- Upper lapping plate: its underside grinds the top faces of forty 76.2 mm wafers, and slurry reaches the work through it.
- Heights are from the lapping face.
- A steel backing plate of 965 mm lies on it at 50. That has a centring step of 455.88 mm diameter, 3 deep, and twelve holes for M8 on a radius of 425, every 30° from 5°.
- Slurry arrives through twenty 7 mm holes in the backing plate. In each quarter they are at radius/angle 330/-66°, 240/-49°, 290/-34°, 312/-15° and 290/3°.
- Wafers sweep radii from 179 to 491 mm and may lie right under a hole. No unworn rim may remain.
- Its weight helps to press: the hanging parts must exceed 2.5 kN together.
- 630 N m, 24 rpm. It is taken off by crane when worn.
- Flat within 0.025 mm; 60 a year.

Weight is welcome here, since the plate presses by hanging less. A ring 965 mm across, 375 mm in the bore and 50 mm thick brings about 220 kg, or 2.2 kN. The wafers pass both edges by about 9 mm and leave no ridge. Ductile iron is turned from a cast ring, then grooved and lapped.

- The lapping face has no screw holes. Twelve M8 threads enter from the back, 23 mm deep, and their drilled cores end 15 mm above the grooves' floor.
- A 456 mm recess, 4 mm deep, centres the backing plate.
- Twenty 7 mm holes continue those above. A wafer could cap one, so a milled link 5 mm wide and 6 mm deep leads from each into the nearest groove.
- The grooves, 2 x 6 mm at 50 mm pitch, carry slurry across the face and break the suction on the wafers.
- Three M12 threads in the rim take eye bolts for the crane.

The part in FreeCAD (millimetres):

```python
"""Upper plate."""

import FreeCAD as App
import Part
from FreeCAD import Vector
from math import cos, radians, sin

SHOULDER_R = 0.8
SPIGOT_H = 3
PLATE_D = 965
PLATE_BORE = 375
UPPER_T = 50
PLATE_BEVEL = 2
PLATE_PILOT_D = 456
GROOVE_W, GROOVE_DEPTH, GROOVE_PITCH, GROOVES, LINK_W = 2, 6, 50, 18, 5  # a link leads from each slurry hole into the nearest groove
FEEDS = [(-61, 330, -66), (-46, 240, -49), (-31, 290, -34), (-16, 312, -15), (-1, 290, 3)]  # the first figure isn't used here; then each slurry hole's radius and angle; repeated each quarter
BACKING_BOLTS = (425, 12, 5)
THREAD = {8: 1.25, 12: 1.75}  # pitches
QUARTERS = (0, 90, 180, 270)


def polar(r, angle, z=0):
    return Vector(r * cos(radians(angle)), r * sin(radians(angle)), z)


def circle_of(r, count, first=0, z=0):
    return [polar(r, first + 360 * k / count, z) for k in range(count)]


def tap(m, depth, at, outward=Vector(0, 0, 1)):
    """Blind tapped hole from the face at that point; the core drill runs on by three pitches."""
    pitch = THREAD[m]
    core = round(m - pitch, 1)
    end = depth + 3 * pitch
    section = [(0, 0), (m / 2, 0), (m / 2, -depth), (core / 2, -depth), (core / 2, -end), (0, -end - 0.3 * core), (0, 0)]
    face = Part.Face(Part.makePolygon([Vector(r, 0, z) for r, z in section]))
    hole = face.revolve(Vector(0, 0, 0), Vector(0, 0, 1), 360)
    hole.Placement = App.Placement(at, App.Rotation(Vector(0, 0, 1), outward))
    return hole


def turned_plate():
    """Revolves the half section of (radius, z) about z."""
    rim, bore, pilot = PLATE_D / 2, PLATE_BORE / 2, PLATE_PILOT_D / 2
    seat = UPPER_T - SPIGOT_H - 1
    bevel, small = PLATE_BEVEL, PLATE_BEVEL / 2
    section = [
        (pilot - SHOULDER_R, seat),
        (bore + bevel, seat), (bore, seat - bevel),
        (bore, bevel), (bore + bevel, 0),
        (rim - bevel, 0), (rim, bevel),
        (rim, UPPER_T - bevel), (rim - bevel, UPPER_T),
        (pilot + small, UPPER_T), (pilot, UPPER_T - small),
        (pilot, seat + SHOULDER_R),
    ]
    points = [Vector(r, 0, z) for r, z in section]
    reach = SHOULDER_R * (1 - cos(radians(45)))
    shoulder = Part.Arc(points[-1], Vector(pilot - reach, 0, seat + reach), points[0]).toShape()
    wire = Part.Wire(Part.makePolygon(points).Edges + [shoulder])
    return Part.Face(wire).revolve(Vector(0, 0, 0), Vector(0, 0, 1), 360)


def slot(start, end, width, depth):
    """A round-ended slot between two centres, from z = 0 upward."""
    along = (end - start).normalize() * (width / 2)
    side = Vector(-along.y, along.x, 0)
    wire = Part.Wire([
        Part.LineSegment(start - side, end - side).toShape(),
        Part.Arc(end - side, end + along, end + side).toShape(),
        Part.LineSegment(end + side, start + side).toShape(),
        Part.Arc(start + side, start - along, start - side).toShape(),
    ])
    return Part.Face(wire).extrude(Vector(0, 0, depth))


def grooves():
    """The square grid in the lapping face."""
    lengthwise, crosswise = [], []
    for k in range(GROOVES):
        low = (k - (GROOVES - 1) / 2) * GROOVE_PITCH - GROOVE_W / 2
        lengthwise.append(Part.makeBox(GROOVE_W, PLATE_D, 2 * GROOVE_DEPTH, Vector(low, -PLATE_D / 2, -GROOVE_DEPTH)))
        crosswise.append(Part.makeBox(PLATE_D, GROOVE_W, 2 * GROOVE_DEPTH, Vector(-PLATE_D / 2, low, -GROOVE_DEPTH)))
    return lengthwise, crosswise


NIPPLES = [polar(r, angle + q) for q in QUARTERS for _, r, angle in FEEDS]


def nearest_groove(hole):
    u, v = (GROOVE_PITCH * (w // GROOVE_PITCH + 0.5) for w in (hole.x, hole.y))
    return Vector(u, hole.y, 0) if abs(u - hole.x) < abs(v - hole.y) else Vector(hole.x, v, 0)


LINKS = [(hole, nearest_groove(hole)) for hole in NIPPLES]

part = turned_plate()

holes = [tap(8, 23, at) for at in circle_of(*BACKING_BOLTS, z=UPPER_T)]
holes += [Part.makeCylinder(7 / 2, UPPER_T, at) for at in NIPPLES]
for angle in (0, 120, 240):  # for the crane's eye bolts
    holes.append(tap(12, 24, polar(PLATE_D / 2, angle, UPPER_T - 18), polar(1, angle)))
part = part.cut(holes)

part = part.cut([slot(hole, mouth, LINK_W, GROOVE_DEPTH) for hole, mouth in LINKS])
for row in grooves():
    part = part.cut(row)

result = part.removeSplitter()
Part.show(result)
```
